Refrigerant at up to 4.15 MPa must pass between one header of an aluminium condenser and another that stands at right angles to it. Taking the end face of the first header as zero, a bush with a 12.1 mm hole fills that header's end to 8 mm inward, while the second header, a round tube of 32 mm outside and 26 mm inside with a 12.1 mm hole in its side, begins 6 mm outward on the same axis. Both headers are carried by other parts, so only pressure loads the link; it goes through the aluminium brazing furnace with them, at 2,000 a year.

A straight run between two holes on one axis needs only a piece of tube, sawn and deburred. It is 12 mm outside, which leaves the 0.05 mm all round that brazing filler needs.

The 10 mm bore leaves a wall of 1 mm, which carries 4.15 × 10 / (2 × 1) = 21 MPa. The furnace softens 6063 to a yield of roughly 50 MPa, so the wall would hold even then; ageing after the braze adds some margin.

Its length is 8 mm in the bush, 6 across the gap, 3 through the header's wall and 2 beyond: 19 mm. The last 2 mm are there because the header is round. At the sides of the hole its inner face lies 13 - √(13² - 6²) = 1.5 mm further in than at the crest. A tube cut flush with the crest would leave part of the joint without a full wall to braze to.

The part in build123d (millimetres):

```python
"""Crossover. From the inner face of the first header's bush (z = 0 here, 8 mm inward of that header's end face) outward into the second header."""

from build123d import *

PLATE = 2
SLAB_X = (-152, -118)
TUBE_T = 2
FIN_H = 14
TUBE_PITCH = FIN_H + TUBE_T
HEADER_BORE = 26
CROSSOVER = (12, 10)
WING_X = -39
WING_TUBES = 6
WING_BUSH_L = 8
WING_W = WING_TUBES * TUBE_PITCH + FIN_H + 2 * PLATE
CUT = Mode.SUBTRACT


def rounds(places, d, span, mode=Mode.ADD):
    """A cylinder at each place, between two values along its axis."""
    with Locations(*places), Locations((0, 0, sum(span) / 2)):
        Cylinder(d / 2, abs(span[1] - span[0]), mode=mode)


ORIGIN = [Location()]


def ring(outer, bore, length):
    with BuildPart() as part:
        rounds(ORIGIN, outer, (0, length))
        rounds(ORIGIN, bore, (0, length), CUT)
    return part.part


slab = SLAB_X[1]

result = ring(*CROSSOVER, WING_X - WING_W / 2 + WING_BUSH_L - slab - HEADER_BORE / 2 + 2)
```
